- Carries a gear motor's torque out of a sealed box to a pool robot's gears.
- Datum: the robot's centre plane, outward positive, in mm.
- Motor shaft: 8 across, ends at 117.5, flat 3 from its axis from 102.5 on. The motor's front parts end at 101, apart from screw heads that reach 103.4 and stay 11 from the axis. This shaft alone centres the motor; two rubber grommets keep it from turning.
- Ball bearing 6902 (15 × 28 × 7) from 115 to 122; it alone locates the shaft.
- Two lip seals for a 17 mm shaft, from 122.2 to 136.2, pushed on from outside, after the bearing and before the gear.
- Gear: 12 mm D-bore, flat 4.2 from the axis, hub from 141.7 to 152.2.
- Plain bush for 8 mm, from 154.3 to 161.8.
- Pinion: 8 mm D-bore, flat 2.6 from the axis, from 162.5 to 175.5, then an E-clip size 6.
- Free room ends at 183.
- 170 rpm, 0.9 N·m, peaks of 1.4 N·m; 93 N across the pinion at peak.
- Pool water outside the seals. 60,000 a year.

The shaft steps down outward, 17, 12 and 8 mm, so seals, gear, bush and pinion all go on from outside. It is turned from 316, with its bearing seat and seal track ground.

The inner end is a socket, 8 mm in bore and 17 mm deep, over the motor's shaft. An M4 set screw at 108 bears on the motor's flat. That hole is inboard of the bearing, so the seal lips never pass it. The socket is 14.8 mm outside; the bearing slides over it and is pressed onto 15 mm, up to the 17 mm shoulder.

The seal track ends in a 20° cone, 3 mm long, which spreads the lips instead of cutting them.

The 8 mm end is the weakest. Where the flat starts it is 6.6 mm thick. Taken as a 6.6 mm round, 1.4 N·m gives 25 MPa in shear, and 93 N on 6.5 mm gives 21 MPa in bending. Both are far below yield.

The part in CadQuery (millimetres):

```python
"""Side shaft."""

import math
import cadquery as cq

REAR_TRACK = 364
PINION_AT = -19.5
JOURNAL_D, JOURNAL_FLAT, SEAT_D, SEAT_FLAT = 8, 2.6, 12, 4.2  # flats are measured from the axis
LEAD_IN = 0.4
SHAFT_BUSH_L = 6
BUSH_AT, CLIP_AT, SHAFT_END = -21.2, -6.4, -3.7  # from the middle of the tyre
END_FLOAT = 0.5  # more room at both ends of a side shaft's bush, as its ball bearing alone locates that shaft
CLIP_GROOVE = 6
CLIP_T = 0.7
BEARING_X = 115
BEARING_D = 15
BEARING_W = 7
SIDE_SHAFT_D = 17
SEAL_CONE = (3, 20)
MOTOR_X = 97.5
SOCKET_X = 101.5
SET_SCREW_X = 108
SET_SCREW_D = 4
SIDE_SHAFT_STEP = 140.6
MOTOR_SHAFT_D = 8
MOTOR_SHAFT_L = 20

middle = REAR_TRACK / 2
journal = middle + BUSH_AT - SHAFT_BUSH_L - 0.3 - 2 * END_FLOAT
end = middle + SHAFT_END
groove = middle + CLIP_AT
SOCKET_DEEP = MOTOR_X + MOTOR_SHAFT_L + 1 - SOCKET_X

socket_r, bearing_r, side_r = (BEARING_D - 0.2) / 2, BEARING_D / 2, SIDE_SHAFT_D / 2
seat_r, journal_r = SEAT_D / 2, JOURNAL_D / 2
bearing_from, bearing_to = BEARING_X - 0.5, BEARING_X + BEARING_W

# Corners (radius, z); each outside corner has its lead-in, and a seal's track its cone.
profile = [
    (0, SOCKET_X),
    (socket_r - LEAD_IN, SOCKET_X),
    (socket_r, SOCKET_X + LEAD_IN),
    (socket_r, bearing_from),
    (bearing_r, bearing_from + bearing_r - socket_r),
    (bearing_r, bearing_to),
    (side_r - LEAD_IN, bearing_to),
    (side_r, bearing_to + LEAD_IN),
    (side_r, SIDE_SHAFT_STEP - SEAL_CONE[0]),
    (side_r - SEAL_CONE[0] * math.tan(math.radians(SEAL_CONE[1])), SIDE_SHAFT_STEP),
    (seat_r, SIDE_SHAFT_STEP),
    (seat_r, journal - LEAD_IN),
    (seat_r - LEAD_IN, journal),
    (journal_r, journal),
    (journal_r, end - LEAD_IN),
    (journal_r - LEAD_IN, end),
    (0, end),
]
shaft = cq.Workplane("XZ").polyline(profile).close().revolve(360, (0, 0, 0), (0, 1, 0))

clip_groove = (
    cq.Workplane("XY", origin=(0, 0, groove))
    .circle(SIDE_SHAFT_D)
    .circle(CLIP_GROOVE / 2)
    .extrude(CLIP_T + 0.05)
)
shaft = shaft.cut(clip_groove)

# flats: (distance from the axis, from, to)
for distance, a, b in [
    (SEAT_FLAT, SIDE_SHAFT_STEP + 0.3, journal),
    (JOURNAL_FLAT, middle + PINION_AT, end),
]:
    flat = cq.Workplane("XY").box(20, 40, b - a, centered=(False, True, False))
    shaft = shaft.cut(flat.translate((distance, 0, a)))

socket = (
    cq.Workplane("XY", origin=(0, 0, SOCKET_X))
    .circle(MOTOR_SHAFT_D / 2)
    .extrude(SOCKET_DEEP)
)
shaft = (
    shaft.cut(socket)
    .faces("<Z")
    .edges(cq.selectors.RadiusNthSelector(0))
    .chamfer(LEAD_IN)
)

set_screw = (
    cq.Workplane("YZ")
    .center(0, SET_SCREW_X)
    .circle(SET_SCREW_D / 2)
    .extrude(SIDE_SHAFT_D)
)
result = shaft.cut(set_screw)  # M4
```
